Three pin hinges carry the steel door of a wall cabinet. This part is the door's half of each hinge. Distances are from the pin's axis.

- The pin is 5 mm thick, stands tight in the body's half, and projects 36 mm beyond the joint between the halves. The door must turn freely on it through 132°.
- The door's folded rim runs parallel to the pin. Its inner face is 4.6 mm to the side, and its free edge 9 mm to the rear. The part is fixed permanently to that face.
- At the two upper hinges the part rests on the body's half; at the lowest it hangs below it. One shape should serve all three.
- Nothing may come within reach of the body's face, 13 mm behind the axis.
- The door weighs about 13 kg, with its centre of gravity 293 mm from the axis. The outer hinges are 830 mm apart.
- 1,800 a year.

S355 sheet, 2 mm thick, is cut to a small blank and curled at one end. The curl's inside radius of 2.6 mm plus the sheet's 2 mm makes exactly the 4.6 mm to the rim, so the flat lies on the rim without a joggle. It is welded there and coated with the door.

The 5.2 mm bore leaves the 5 mm pin 0.2 mm of play for easy turning. A powder coat of 0.08 mm on the bore's wall would take 0.16 mm of it, so the bore must be plugged while the door is coated. The knuckle wraps 285° round the pin.

The flat runs 8 mm to the rear and stops 1 mm short of the rim's edge, which leaves a ledge for the weld. It also keeps the leaf inside the circle that the rim sweeps.

At 31 mm long, the leaf lets the pin's tip show beyond it. Both ends are square, so the same leaf can stand on the body's half or hang under it.

The door's weight pulls sideways with 13 x 9.81 x 293 / 830 = 45 N at the outer hinges. In the curl that is 45 x 3.6 / (31 x 2² / 6) = 8 MPa, which is very little for this steel.

The part in build123d (millimetres):

```python
"""Door leaf. Its flat is welded inside the door's rim."""

from math import cos, radians, sin
from build123d import *

DEPTH = 250
DOOR_RIM = 20
LEAF_H = 31
DOOR_LEAF_T = 2
DOOR_LEAF_BORE = 5.2
HINGE_Y = -239


def polar(radius, angle):
    return radius * cos(radians(angle)), radius * sin(radians(angle))


def outline(points):
    """A polygon; a corner given as (x, y, radius) is rounded."""
    with BuildSketch(mode=Mode.PRIVATE) as sketch:
        with BuildLine():
            Polyline(*[p[:2] for p in points], close=True)
        make_face()
        for x, y, radius in (p for p in points if len(p) == 3):
            fillet(sketch.vertices().sort_by_distance((x, y, 0))[0], radius)
    return sketch.sketch


def rectangles(width, height, at=((0, 0),), radius=0, turn=0):
    with BuildSketch(mode=Mode.PRIVATE) as sketch, Locations(*at):
        RectangleRounded(width, height, radius, turn) if radius else Rectangle(width, height, turn)
    return sketch.sketch


def sector(inner, outer, start, end):
    with BuildSketch(mode=Mode.PRIVATE) as sketch:
        Circle(outer)
        if inner:
            Circle(inner, mode=Mode.SUBTRACT)
        add(outline([(0, 0)] + [polar(2 * outer, start + (end - start) * k / 4) for k in range(5)]), mode=Mode.INTERSECT)
    return sketch.sketch


def pad(sketch, start, end, on=Plane.XY, taper=0, mode=Mode.ADD):
    """Extrudes a sketch on a plane, from one height over it to another; taper narrows it on the way."""
    way = on.z_dir if end > start else -on.z_dir
    faces = [on.offset(start) * face for face in sketch.faces()]
    extrude([f if f.normal_at().dot(way) > 0 else -f for f in faces], abs(end - start), taper=taper, mode=mode)


bore, land = DOOR_LEAF_BORE / 2, DOOR_RIM - DEPTH - HINGE_Y - 1
with BuildPart() as leaf:
    pad(sector(bore, bore + DOOR_LEAF_T, -285, 0), 0, LEAF_H)
    pad(rectangles(DOOR_LEAF_T, land, [(bore + DOOR_LEAF_T / 2, land / 2)]), 0, LEAF_H)

result = leaf.part
```
